Design the rod-end cap of a 50 mm bore air cylinder, 10,000 a year, working at 10 bar. Measured from its mounting face toward the barrel, the barrel's end face is at 29.5 mm; a bumper on the piston stops at 35.5 mm. Four M8 screws on a 46.5 mm square, with heads 12 mm across and 24 mm long, tapped M8 for the customer's mounting bolts, hold it and must lie below the mounting face. On the axis run a 20 mm rod, a 26 x 18 mm bush with a 1.5 mm flange, a 20 x 30 x 10.7 mm rod seal, and a 25 mm cushion sleeve that comes to 8 mm. A round seal carrier, 43.68 mm across, sits from 27 to 35 mm at any angle; a 35.4 mm boss on it reaches into the cap to 25.5 mm. One side takes a G1/4 fitting and an M5 x 0.5 throttle needle with a 7.9 mm collar under a 9.87 mm retaining ring. The customer's centring hole is 40 mm and takes a hub of 40 d11 (39.76 to 39.92 mm) over 6 mm, and the nose may stand 25 mm out. Stay within a 72 mm square.

Bosses, port pad and a deep hollow at this volume suit die casting in A380. The outside has 1° of draft, the main core 1.8°. Mounting faces, hub, spigot, seats and holes are machined.

Each 12.4 mm counterbore is 24.5 mm deep, so the screw head lies 0.5 mm under the face and 5 mm of metal stays beneath it. The 49.85 mm spigot carries an O-ring groove.

Port and needle share one pad, 18.5 mm apart, both 19.5 mm from the mounting face. The hollow runs deeper under the port to give the air room, and leaves a rib for the needle's seat. The bypass starts in a flute in the carrier's seat and goes on through a 2 mm drilling, so the carrier needs no alignment.

The rim of the needle's hole is staked over the retaining ring. The hub can't stay as cast: 39.9 mm at the mounting face would taper to 39.69 mm at 6 mm, which is 0.07 mm under 40 d11. A casting also varies by 0.1 mm or more either way, so some hubs would not enter the 40 mm hole. The hub is therefore cast 0.6 mm larger across, 40.5 mm at the mounting face, and turned to 39.76 to 39.92 mm, drawn at 39.84 mm. The cut runs from 0.5 mm behind the mounting face forward until the tool runs out on the taper, 8.5 mm ahead of the face; at 6 mm it still takes 0.2 mm a side. The step that the tool leaves lies below the face, and the customer's flange seats on the bosses.

The model, in CadQuery:

```python
"""Front cap."""

from math import cos, hypot, radians, sin, sqrt, tan
import cadquery as cq

BORE = 50
MOUNT_SQUARE = 46.5  # TG in ISO 15552
HUB_D, HUB_STOCK = 39.9, 0.3  # at the mounting face, under the stock that is cast on all round for turning
HUB_TURNED_D, HUB_STEP = 39.84, 0.5  # B in ISO 15552, 40 d11; the turning ends in a step just behind the mounting face
LOCATING_LEN = 6
NOSE_LEN = 25
PORT_THREAD = 13.16
PORT_DEPTH = 10
CAP_LEN, CAP_WIDTH = 29.5, 64.7
FACE_STOCK, MOUNT_STOCK = 0.8, 0.3  # machined off the barrel face and off the bosses' ends
PARTING = CAP_LEN + FACE_STOCK
DRAFT, CORE_DRAFT = 1, 1.8
SLOPE, CORE_SLOPE = tan(radians(DRAFT)), tan(radians(CORE_DRAFT))
BOSS_R = (CAP_WIDTH - MOUNT_SQUARE) / 2
NOSE_TIP_D = 37.4
CONE_START, CONE_END, BAND_D = 13, 22, 57.4
RIB_WIDTH, RIB_START = 6, 1.5
PAD_WIDTH, PAD_START, PAD_FLANK = 35.6, 9, 21
SPIGOT_D, SPIGOT_LEN = BORE - 0.15, 6
SPIGOT_END = CAP_LEN + SPIGOT_LEN
CAP_GROOVE_D, CAP_GROOVE = 47.7, (CAP_LEN + 2.7, CAP_LEN + 4.7)  # past the barrel's lead-in
COUNTERBORE_D, COUNTERBORE_DEPTH, SCREW_HOLE_D = 12.4, 24.5, 8.4  # leaves each boss 89 mm2 of flat face: 140 MPa under an M8 mounting bolt at 20 N m
SEAL_SEAT_D, SEAL_FLOOR = 30, -12  # for a 20 x 30 x 10.7 rod seal
SEAL_GROOVE_D, SEAL_GROOVE = 32, (-22.1, -19.9)
BUSH_SEAT_D, BUSH_LEN = 26, 18
FRONT_FLOOR = SEAL_FLOOR + BUSH_LEN
HOLLOW_D, HOLLOW_STEP, POCKET_D = 43, (15, 19.5), 36.7  # wide and narrow part, as at the spigot's end
LOBE_FLOOR, LOBE_ANGLE = 8.5, 40  # the hollow runs deeper under the port
NEEDLE_RIB_X, NEEDLE_RIB_ANGLE = -6.9, 50  # its two sides
HOUSING_SEAT_D, HOUSING_FLOOR = 43.6, 27
PAD_CORE_AT, PAD_CORE_D, PAD_CORE_END = (-2.7, -28.4), 5, 11.5  # lightens the pad from the barrel face
NOOK_AT, NOOK_D, NOOK_END = (-12, -20.7), 5.4, 13  # lightens the pad behind the boss
PORT_Z, PORT_X, NEEDLE_X = 19.5, 7.5, -11
PAD_LEVEL = CAP_WIDTH / 2 - (PARTING - PORT_Z) * SLOPE
LEAD = 0.3  # lead-in chamfer of the drilled holes
SPOTFACE_D, SPOTFACE_LEVEL = 18, 31.8
PORT_DRILL, PORT_END = 11.8, 15
RETAINER_SEAT_D, RETAINER_LEVEL = 9.8, 29.5
STAKE_D, STAKE_LEVEL = 11.4, 31.8  # the ring punch's print round the retainer
LIP_D, LIP_ROOT = 9.1, 30.8  # the lip that it closes over the retainer's shoulder
NEEDLE_BORE, NEEDLE_BORE_FLOOR = 8, 24.8
NEEDLE_THREAD, NEEDLE_PITCH, NEEDLE_THREAD_END = 5, 0.5, 18
NEEDLE_SEAT_D, NEEDLE_SEAT_LEVEL, NEEDLE_SEAT_END = 2.5, 17, 12
BYPASS_D, BYPASS_R, BYPASS_ANGLE, BYPASS_END = 2, 20.6, -28, PORT_Z - 0.5
BYPASS_AT = (BYPASS_R * sin(radians(BYPASS_ANGLE)), -BYPASS_R * cos(radians(BYPASS_ANGLE)))
FLUTE_R, FLUTE_WIDTH, FLUTE_SWEEP, FLUTE_FLOOR = 21, 3, -10, HOUSING_FLOOR - 1.5  # in the seat's wall, from the barrel to the bypass
HUB_BACK = [(HUB_D / 2 + CONE_START * SLOPE, CONE_START, 2), (BAND_D / 2 - (PARTING - CONE_END) * SLOPE, CONE_END, 1), (BAND_D / 2, PARTING), (0, PARTING)]
FRONT_HUB = ((0, -NOSE_LEN), (NOSE_TIP_D / 2, -NOSE_LEN, 1.2), (HUB_D / 2 - LOCATING_LEN * SLOPE, -LOCATING_LEN), *HUB_BACK)
STOCKED_HUB = [(0, 3 - NOSE_LEN), (NOSE_TIP_D / 2, 3 - NOSE_LEN), (HUB_D / 2 + HUB_STOCK - LOCATING_LEN * SLOPE, -LOCATING_LEN),
               (HUB_D / 2 + HUB_STOCK + (CONE_START + 1) * SLOPE, CONE_START + 1), (0, CONE_START + 1)]  # both ends lie inside the cap
SPIGOT = [(SPIGOT_D / 2 - 0.5, SPIGOT_END), (SPIGOT_D / 2, SPIGOT_END - 0.5), (SPIGOT_D / 2, CAP_LEN)]
HOUSING_SEAT = [(HOUSING_SEAT_D / 2 + LEAD, SPIGOT_END), (HOUSING_SEAT_D / 2, SPIGOT_END - LEAD), (HOUSING_SEAT_D / 2, HOUSING_FLOOR)]
SEAL_SEAT = [(SEAL_SEAT_D / 2 + 0.6, -NOSE_LEN), (SEAL_SEAT_D / 2, -NOSE_LEN + 1), (SEAL_SEAT_D / 2, SEAL_FLOOR), (BUSH_SEAT_D / 2 + LEAD, SEAL_FLOOR), (BUSH_SEAT_D / 2, SEAL_FLOOR + LEAD)]
BUSH_SEAT = [(BUSH_SEAT_D / 2 + LEAD, FRONT_FLOOR), (BUSH_SEAT_D / 2, FRONT_FLOOR - LEAD)]
STAKED_LIP = [(RETAINER_SEAT_D / 2, LIP_ROOT), (LIP_D / 2, LIP_ROOT + (RETAINER_SEAT_D - LIP_D) / 2), (LIP_D / 2, STAKE_LEVEL), (STAKE_D / 2, STAKE_LEVEL)]
FRONT_PORT = ((PORT_THREAD, SPOTFACE_LEVEL - PORT_DEPTH, LEAD), (PORT_DRILL, PORT_END, 0))


def section(points):
    """A half section in the XZ plane, to be revolved about Z."""
    half = cq.Sketch().polygon([p[:2] for p in (*points, points[0])])
    for r, z, corner in (p for p in points if len(p) == 3):
        half = half.reset().vertices(cq.selectors.NearestToPointSelector((r, z, 0))).fillet(corner)
    return cq.Workplane("XZ").placeSketch(half.reset())


def groove(d, start, end, to_d):
    """The section of a square groove from the diameter to_d down to its floor, d."""
    return section([(d / 2, start), (to_d / 2, start), (to_d / 2, end), (d / 2, end)])


def on_port_side(tool, x):
    """The tool on the port side of a cap, with its z pointing out along the hole at x."""
    return tool.rotate((0, 0, 0), (1, 0, 0), 90).translate((x, 0, PORT_Z))


def at_mounts(tool):
    """The tool at each of the four mounting screws."""
    return cq.Workplane("XY").rarray(MOUNT_SQUARE, MOUNT_SQUARE, 2, 2).eachpoint(lambda loc: tool.val().moved(loc))


def middle(edge):
    return edge.positionAt(0.5)


def new_edges(body, *parts):
    """The edges of a body that none of the parts it is made from has."""
    old = [e for part in parts for e in part.edges().vals()]
    return body.newObject(cq.Compound.makeCompound(body.edges().vals()).cut(*old).Edges())


def port_pad():
    """The block between two bosses that takes port and needle; its outer flank is a cone about the bore."""
    top, corner, flank = CAP_WIDTH / 2, MOUNT_SQUARE / 2, tan(radians(PAD_FLANK))
    side = [(PAD_WIDTH / 2, -top), (corner, -corner - 2.5), (corner, -corner)]
    cone = [(r, PAD_START + (r - top) * flank) for r in (HUB_D / 2 - 1, CAP_WIDTH)]
    return (
        cq.Workplane("XY", origin=(0, 0, PARTING))
        .polyline([*side, (0, 0), *[(-x, y) for x, y in reversed(side)]])
        .close()
        .extrude(-PARTING, taper=DRAFT)
        .intersect(section([(0, cone[0][1]), *cone, (CAP_WIDTH, PARTING), (0, PARTING)]).revolve())
        .edges()
        .filter(lambda e: middle(e).y < -corner - 4 and middle(e).z < CAP_LEN)
        .fillet(1)
    )


def cap_rib():
    return (
        cq.Workplane("XY", origin=(0, 0, PARTING))
        .rect(MOUNT_SQUARE * sqrt(2), RIB_WIDTH)
        .extrude(RIB_START - PARTING, taper=DRAFT)
        .faces("<Z")
        .edges("|X")
        .fillet(1.5)
    )


def cap_boss():
    return section([(0, -MOUNT_STOCK), (BOSS_R - (PARTING + MOUNT_STOCK) * SLOPE, -MOUNT_STOCK, 0.8), (BOSS_R, PARTING), (0, PARTING)]).revolve()


def cap_form(hub):
    """The outside of a cap as it leaves the die, up to the parting: hub, ribs, port pad and bosses, blended."""
    rib, pad, bosses = cap_rib(), port_pad(), at_mounts(cap_boss())
    ribs = cq.Workplane("XY").polarArray(0, 45, 90, 2).eachpoint(lambda loc: rib.val().moved(loc))
    plain = section(hub).revolve()
    form = plain.union(ribs)
    ribbed = new_edges(form, plain, ribs).filter(lambda e: middle(e).z < CAP_LEN).fillet(1.5)
    form = ribbed.union(pad)
    padded = (
        new_edges(form, ribbed, pad)
        .filter(lambda e: middle(e).z < PAD_START and hypot(middle(e).x, middle(e).y) < HUB_D / 2 + 3)
        .fillet(1.2)
    )
    form = padded.union(bosses)
    form = new_edges(form, padded, bosses).filter(lambda e: middle(e).z < CAP_LEN).fillet(1)
    return form.union(section(STOCKED_HUB).revolve())  # after the blends, which need the plain hub


def stepped_hole(face, steps, mouth=None):
    """A hole down z from the level face, of flat-bottomed steps (diameter, floor, lead-in chamfer), widest first; a mouth is the half section above the face."""
    d, _, lead = steps[0]
    points, top = list(mouth or [(0, face + 1), (d / 2 + lead + 1 if lead else d / 2, face + 1)]), face
    for d, floor, lead in steps:
        points += [(d / 2 + lead, top), (d / 2, top - lead), (d / 2, floor)] if lead else [(d / 2, top), (d / 2, floor)]
        top = floor
    return section([*points, (0, top)]).revolve()


def cored(d, z):
    """The point at z on a cored wall that is d across at the spigot's end."""
    return d / 2 - (SPIGOT_END - z) * CORE_SLOPE, z


def core_pin(at, d, start, end, draft):
    return (
        cq.Workplane("XY", origin=(*at, start))
        .circle(d / 2)
        .extrude(end - start, taper=draft)
        .edges(cq.selectors.RadiusNthSelector(0))
        .fillet(1)
    )


def pad_core():
    return core_pin(PAD_CORE_AT, PAD_CORE_D, PARTING, PAD_CORE_END, 2.2)


def nook():
    return core_pin(NOOK_AT, NOOK_D, RIB_START + 2, NOOK_END, 3.3)


def cap_hollow(floor):
    """What the die's main core leaves free: it follows the outside, runs deeper under the port and spares a rib for the needle's seat."""
    top, rib_top = SPIGOT_END + 1, HOUSING_FLOOR + LEAD
    lobe = (
        cq.Workplane("XY", origin=(0, 0, HOLLOW_STEP[1]))
        .polyline([(NEEDLE_RIB_X - 1, 0), (NEEDLE_RIB_X - 1, -BORE), (BORE * tan(radians(LOBE_ANGLE)), -BORE), (0, 0)])
        .close()
        .extrude(LOBE_FLOOR - HOLLOW_STEP[1], taper=CORE_DRAFT + 1)
        .intersect(section([(0, top), cored(HOLLOW_D, top), (*cored(HOLLOW_D, LOBE_FLOOR), 1.5), (0, LOBE_FLOOR)]).revolve())
    )
    lean = tan(radians(NEEDLE_RIB_ANGLE))
    rib = (
        cq.Workplane("XY", origin=(0, 0, rib_top))
        .polyline([(NEEDLE_RIB_X, NEEDLE_RIB_X / lean), (-BORE * lean, -BORE), (NEEDLE_RIB_X, -BORE)])
        .close()
        .extrude(LOBE_FLOOR - 1 - rib_top, taper=-CORE_DRAFT - 0.5)
    )
    wide = (
        section([(0, top), cored(HOLLOW_D, top), (*cored(HOLLOW_D, HOLLOW_STEP[1]), 2), cored(POCKET_D - 1, HOLLOW_STEP[0] - 0.6), (0, HOLLOW_STEP[0] - 0.6)])
        .revolve()
        .union(lobe)
    )
    hollow = wide.cut(rib)
    hollow = (
        new_edges(hollow, wide, rib)
        .filter(lambda e: hypot(middle(e).x, middle(e).y) > POCKET_D / 2 - 1.5 and middle(e).z < HOUSING_FLOOR and middle(e).x < NEEDLE_RIB_X - 2)
        .fillet(1)
    )
    return hollow.union(section([(0, top), cored(POCKET_D, top), (*cored(POCKET_D, floor), 0.5), (0, floor)]).revolve())


def flute():
    """A slot along an arc about the bore, with round ends."""
    def polar(r, angle):
        return r * cos(radians(angle)), r * sin(radians(angle))

    start = BYPASS_ANGLE - 90
    mid, end = start + FLUTE_SWEEP / 2, start + FLUTE_SWEEP
    inner, outer = FLUTE_R - FLUTE_WIDTH / 2, FLUTE_R + FLUTE_WIDTH / 2
    return (
        cq.Workplane("XY", origin=(0, 0, FLUTE_FLOOR))
        .moveTo(*polar(outer, start))
        .threePointArc(polar(outer, mid), polar(outer, end))
        .tangentArcPoint(polar(inner, end), relative=False)
        .threePointArc(polar(inner, mid), polar(inner, start))
        .tangentArcPoint(polar(outer, start), relative=False)
        .close()
        .extrude(SPIGOT_END - FLUTE_FLOOR)
    )


def machined_cap(hub, floor, port_steps):
    """The cap before the hub is turned and the seats for rod bush and rod seal are bored: barrel face, spigot, hollow, mounting faces, screw holes, port, needle seat with its staked lip, and bypass."""
    port = stepped_hole(PAD_LEVEL, [(SPOTFACE_D, SPOTFACE_LEVEL, 0), *port_steps])
    staked = [(0, PAD_LEVEL + 1), (STAKE_D / 2, PAD_LEVEL + 1), *reversed(STAKED_LIP), (RETAINER_SEAT_D / 2, RETAINER_LEVEL)]
    needle = stepped_hole(RETAINER_LEVEL, [(NEEDLE_BORE, NEEDLE_BORE_FLOOR, LEAD), (NEEDLE_THREAD, NEEDLE_THREAD_END, 0),
                                           (NEEDLE_THREAD - NEEDLE_PITCH, NEEDLE_SEAT_LEVEL, 0), (NEEDLE_SEAT_D, NEEDLE_SEAT_END, 0)], mouth=staked)
    counterbore = stepped_hole(MOUNT_STOCK, [(SPOTFACE_D, 0, 0), (COUNTERBORE_D, -COUNTERBORE_DEPTH, LEAD), (SCREW_HOLE_D, -PARTING, 0)])
    face_stock = cq.Workplane("XY", origin=(0, 0, CAP_LEN)).box(2 * CAP_WIDTH, 2 * CAP_WIDTH, 10, centered=(True, True, False))
    bypass = cq.Workplane("XY", origin=(*BYPASS_AT, BYPASS_END)).circle(BYPASS_D / 2).extrude(SPIGOT_END - BYPASS_END)
    return (
        cap_form(hub)
        .cut(face_stock)
        .union(section([(0, SPIGOT_END), *SPIGOT, (0, CAP_LEN)]).revolve())
        .cut(cap_hollow(floor))
        .cut(pad_core())
        .cut(nook())
        .cut(section([(0, SPIGOT_END), *HOUSING_SEAT, (0, HOUSING_FLOOR)]).revolve())
        .cut(groove(CAP_GROOVE_D, *CAP_GROOVE, BORE).revolve())
        .cut(at_mounts(counterbore.rotate((0, 0, 0), (1, 0, 0), 180)))
        .cut(on_port_side(port, PORT_X))
        .cut(on_port_side(needle, NEEDLE_X))
        .cut(bypass)
        .cut(flute())
    )


def front_cap():
    return (
        machined_cap(FRONT_HUB, FRONT_FLOOR, FRONT_PORT)
        .cut(groove(HUB_TURNED_D, -NOSE_LEN, HUB_STEP, HUB_D + 2).revolve())  # runs out on the nose's taper
        .cut(section([(0, -NOSE_LEN), *SEAL_SEAT, *reversed(BUSH_SEAT), (0, FRONT_FLOOR)]).revolve())
        .cut(groove(SEAL_GROOVE_D, *SEAL_GROOVE, BUSH_SEAT_D).revolve())
    )


result = front_cap()
```
